- Closes the back of a robot's white body between its two side wings, below a dish bin.
- Datum: top of the steel deck, at the middle of its rear edge.
- Wings: 3.5 mm plastic, ending 70 mm ahead of the datum, about 440 mm apart outside. The band continues their curve round both rear corners and must stay flush with them.
- Bin: its lower edge runs about 60 mm above the deck.
- Deck: M4 threads 11 mm ahead of its rear edge, at x −120, 0 and 120. The welded deck may be a millimetre out of place.
- Carries no load beyond knocks and wiping.
- V-0 plastic, white, no screws in sight.
- 1,500 a year.

A double-curved white skin with hidden lugs, 1,500 times a year, calls for injection moulding. V-0 ABS 3.5 mm thick matches the wings.

The band is a shallow U that leaves the mould straight to the rear. For this its upper and lower edges close in by about 0.9 mm each towards the back, some 0.6 degrees.

It must follow the wings, not the deck. So a rib on each side reaches about 9 mm inside its wing, with 0.3 mm of play, and keeps the skins flush. Three lugs, 20 mm wide, lie on the deck inside the band, where no screw shows. Their 7 mm holes round M4 screws let the band shift 1.5 mm any way before it is tightened. They are drilled in a jig, since they run across the mould's opening direction. Each screw needs a 12 mm washer, 1.6 mm thick, as its 7.6 mm head alone would hardly cover the hole.

The part in FreeCAD (millimetres):

```python
"""Rear band. The origin is on the floor; the brief's datum lies at (0, 242, 284). The rear is +y, and z is up."""

import FreeCAD as App
import Part
from FreeCAD import Vector
from math import cos, hypot, radians, sin, tan

X, Y, Z = Vector(1, 0, 0), Vector(0, 1, 0), Vector(0, 0, 1)
SIDES = (1, -1)  # left, right
WALL = 3
COLUMN_WALL = 3.5
DRAFT = 0.6
LEAN = tan(radians(DRAFT))
RIB = 1.4
LAP_PLAY = 0.3
FLOAT_HOLE = 7
BASE_HALF = 221
BASE_REAR = 252
TAIL_R = 80
TAIL_Y = BASE_REAR - TAIL_R
COLUMN = [(276, 220, -240, 160, 2.4), (345, 212, -239, 152, 2.4), (410, 193, -237, 139, 2.3), (470, 162, -236, 112, 2.3),
          (530, 134, -235, 88, 2.3), (590, 114, -233, 70, 2.4), (660, 101, -232, 58, 2.5), (740, 93, -230, 51, 2.6),
          (820, 89, -227, 48, 2.8), (900, 90, -222, 47, 3), (980, 98, -215, 47, 3.2), (1056, 116, -205, 48, 3.4)]
DECK_Z = 282
COLUMN_Z = 288
WING_Z = 345
RIM_Z = 382
BAND_SCREWS = [(x, BASE_REAR - 21) for x in (-120, 0, 120)]
BAND_RIB_Z = 328
THIN = 2
DECK_TOP = DECK_Z + THIN


def both(points):
    """A right half (x, y) continued round its mirror image."""
    return [*points, *((-x, y) for x, y in reversed(points) if x)]


def fair(rows, z):
    """The sizes at height z on natural cubic splines through the rows."""
    steps, sizes = [b[0] - a[0] for a, b in zip(rows, rows[1:])], []
    k = max(0, min(len(steps) - 1, sum(r[0] <= z for r in rows) - 1))
    t = (z - rows[k][0]) / steps[k]
    for v in list(zip(*rows))[1:]:
        bend = [0.0] * len(v)
        for _ in range(30):
            for i, (g, h) in enumerate(zip(steps, steps[1:]), 1):
                bend[i] = (6 * ((v[i + 1] - v[i]) / h - (v[i] - v[i - 1]) / g) - g * bend[i - 1] - h * bend[i + 1]) / (2 * (g + h))
        sizes.append(v[k] * (1 - t) + v[k + 1] * t - steps[k] ** 2 * t * (1 - t) * ((2 - t) * bend[k] + (1 + t) * bend[k + 1]) / 6)
    return sizes


def spread(start, end, count):
    return [start + (end - start) * k / (count - 1) for k in range(count)]


def smooth(poles):
    """A cubic curve inside its control polygon."""
    spans = len(poles) - 3
    curve = Part.BSplineCurve()
    curve.buildFromPolesMultsKnots(poles, [4] + [1] * (spans - 1) + [4], [float(k) for k in range(spans + 1)], False, 3)
    return curve


def crossing(curve, beyond, start, end):
    """The point of a curve at which beyond(point) turns true."""
    for _ in range(30):
        middle = (start + end) / 2
        start, end = (start, middle) if beyond(curve.value(middle)) else (middle, end)
    return curve.value(start)


def across(corners, half=400):
    """A side view (y, z) drawn out to both sides."""
    points = [Vector(-half, y, z) for y, z in corners]
    return Part.Face(Part.makePolygon(points + points[:1])).extrude(X * (2 * half))


def oblong(centre, w, h, r):
    """A rectangle with round corners, w along x and h along z."""
    arcs = []
    for start, sx, sz in ((-90, 1, -1), (0, 1, 1), (90, -1, 1), (180, -1, -1)):
        middle = centre + Vector(sx * (w / 2 - r), 0, sz * (h / 2 - r))
        arcs.append([middle + Vector(r * cos(radians(start + t)), 0, r * sin(radians(start + t))) for t in (0, 45, 90)])
    edges = []
    for arc, following in zip(arcs, arcs[1:] + arcs[:1]):
        edges += [Part.Arc(*arc).toShape(), Part.LineSegment(arc[2], following[0]).toShape()]
    return Part.Wire(edges)


def flared(centre, w, h, length, grow, r):
    """A pad with draft: an oblong that grows all round as it is drawn along y."""
    far = oblong(centre + Y * length, w + 2 * grow, h + 2 * grow, r + grow)
    return Part.makeLoft([oblong(centre, w, h, r), far], True, True)


def rib(origin, out, up, corners):
    """A moulded rib through corners (out, up) from the origin; it is thinnest at its top."""
    top = max(v for _, v in corners)
    flanks = []
    for s in SIDES:
        points = [origin + out * u + up * v + out.cross(up) * (s * (RIB / 2 + (top - v) * LEAN)) for u, v in corners]
        flanks.append(Part.makePolygon(points + points[:1]))
    return Part.makeLoft(flanks, True, True)


def shell_of(outside, inside, parting):
    """A moulding: its outer body less the room inside it and what lies past its rim."""
    return outside.cut(inside).cut(parting)


def column_curve(z, inset=0.0):
    """The white skin at height z, from one rear corner round the front to the other."""
    half, front, depth, full = fair(COLUMN, z)
    half -= inset * hypot(1, fair(COLUMN, z + 1)[0] - half)
    front, depth = front + inset, depth - inset
    quarter = [(sin(radians(a)) ** (2 / full), 1 - cos(radians(a)) ** (2 / full)) for a in spread(90 / 8, 90 * 7 / 8, 4)]
    nose = (23 * quarter[0][1] + quarter[1][1]) / 24
    poles = [(half * u, front + depth * (v - nose)) for u, v in quarter]
    straight = front + 1.2 * depth
    poles += [(half + (y - straight) * LEAN * 1.3, y) for y in (straight, straight + 60, TAIL_Y)]
    return smooth([Vector(x, y, z) for x, y in both(poles[::-1])][::-1])


def column_body(inset, top):
    sections = []
    for z in spread(COLUMN[0][0] - inset, top + inset, round((top - COLUMN[0][0]) / 36) + 1):
        front = column_curve(z, inset)
        a = front.value(front.LastParameter)
        r = TAIL_R * (a.x + inset) / BASE_HALF - inset - 2
        arcs = [[Vector(s * (a.x - r + r * cos(radians(t))), TAIL_Y + r * sin(radians(t)), z) for t in (0, 45, 90)[::s]] for s in SIDES]
        sections.append(Part.Wire([front.toShape(), Part.Arc(*arcs[0]).toShape(),
                                   Part.LineSegment(arcs[0][2], arcs[1][0]).toShape(), Part.Arc(*arcs[1]).toShape()]))
    return Part.makeLoft(sections, True, False, False, 8)


WING_END = TAIL_Y - 0.4


def rear_band_bodies():
    low, high = COLUMN_Z - 5.3, WING_Z - 1.5
    ends = across([(WING_END - 10, low), (300, low + 1.5), (300, high - 1.5), (WING_END - 10, high)])
    lugs = [flared(Vector(x, y - 8, DECK_TOP + WALL / 2 + 0.17), 20, WALL, 26, 26 * LEAN, 0.5) for x, y in BAND_SCREWS]
    wing = wing_x(WING_END - 4, BAND_RIB_Z + 1) - LAP_PLAY
    ribs = [rib(Vector(s * wing, TAIL_Y, BAND_RIB_Z), X * s, Y * -1, [(-6, 9), (-2.5, 9), (-0.1, 4), (0, -1), (2, -1), (2, -40), (-7, -40)]) for s in SIDES]
    inside = column_body(COLUMN_WALL, RIM_Z)
    parting = Part.makeBox(600, 500, 300, Vector(-300, TAIL_Y + 0.2 - 500, 200))
    for body in lugs + ribs:
        inside = inside.cut(body)
    for body in ribs:
        parting = parting.cut(body)
    return column_body(0, RIM_Z).common(ends), inside, parting


def holes(points, axis, d, depth):
    """Round holes that reach depth to either side of the points."""
    return [Part.makeCylinder(d / 2, 2 * depth, p - axis * depth, axis) for p in points]


def wing_x(y, z):
    """The inside of the column front's left wing."""
    curve = column_curve(z, COLUMN_WALL)
    return crossing(curve, lambda p: p.y > y, curve.LastParameter / 2, curve.LastParameter).x


band = shell_of(*rear_band_bodies())
for hole in holes([Vector(x, y, DECK_TOP) for x, y in BAND_SCREWS], Z, FLOAT_HOLE, WALL + 1):
    band = band.cut(hole)

result = band.removeSplitter()
Part.show(result)
```
